Two light sensors tell a driverless forklift whether a pallet is on its forks and whether it is fully home. With heights from the floor, forks lowered, and sideways distances from the truck's middle, their axes lie 45 mm to each side at 68 mm, 20 mm above the fork blades, and they look forward under the lower fork bar. That bar spans 84 to 184 mm; only its rear face is free, and that begins at 97 mm, since the lowest 13 mm of the bar is a lip at its front. Sliding keepers start 70 mm to each side, a carriage bar begins at 150 mm, and pallets bump the frame all day. The sensors are threaded barrels, M12 x 1 and 50 long, with one lock nut each; 400 sets a year.

The sensors must hang below a bar that offers only its rear face, so a flat plate behind it is enough. It spans 54 to 120 mm: 23 mm laps the bar's rear face for welding, and 43 mm hangs below it with the sensors.

The width is 130 mm. That keeps 5 mm to the keepers on each side and leaves 14 mm of metal beside each hole. The top edge stays 30 mm under the carriage bar.

I make it 8 mm thick and tap the holes M12 x 1. Each sensor screws in, is set to the right depth, and is locked by its single nut. The same thickness resists the knocks.

S355 suits the welded frame. The outline with its 8 mm corners is laser-cut, and the threads follow in a jig, which keeps both sensors parallel.

The model, in OpenSCAD:

```openscad
// Sensor plate.

$fn = 96;
eps = 0.01;

SENSOR_PLATE = [130, [54, 120], 8];
LOAD_SENSORS = [[-45, 68], [45, 68]];

module panel(u0, u1, v0, v1, radius = 0) {
    offset(r = radius)
        offset(delta = -radius)
            translate([u0, v0])
                square([u1 - u0, v1 - v0]);
}

module drill(points, d, depth) {
    for (p = points)
        translate([p[0], p[1], -eps])
            cylinder(d = d, h = depth + 2 * eps);
}

wide = SENSOR_PLATE[0];
heights = SENSOR_PLATE[1];
thick = SENSOR_PLATE[2];

difference() {
    linear_extrude(thick)
        panel(-wide / 2, wide / 2, heights[0], heights[1], 8);
    drill(LOAD_SENSORS, 12, thick);
}
```
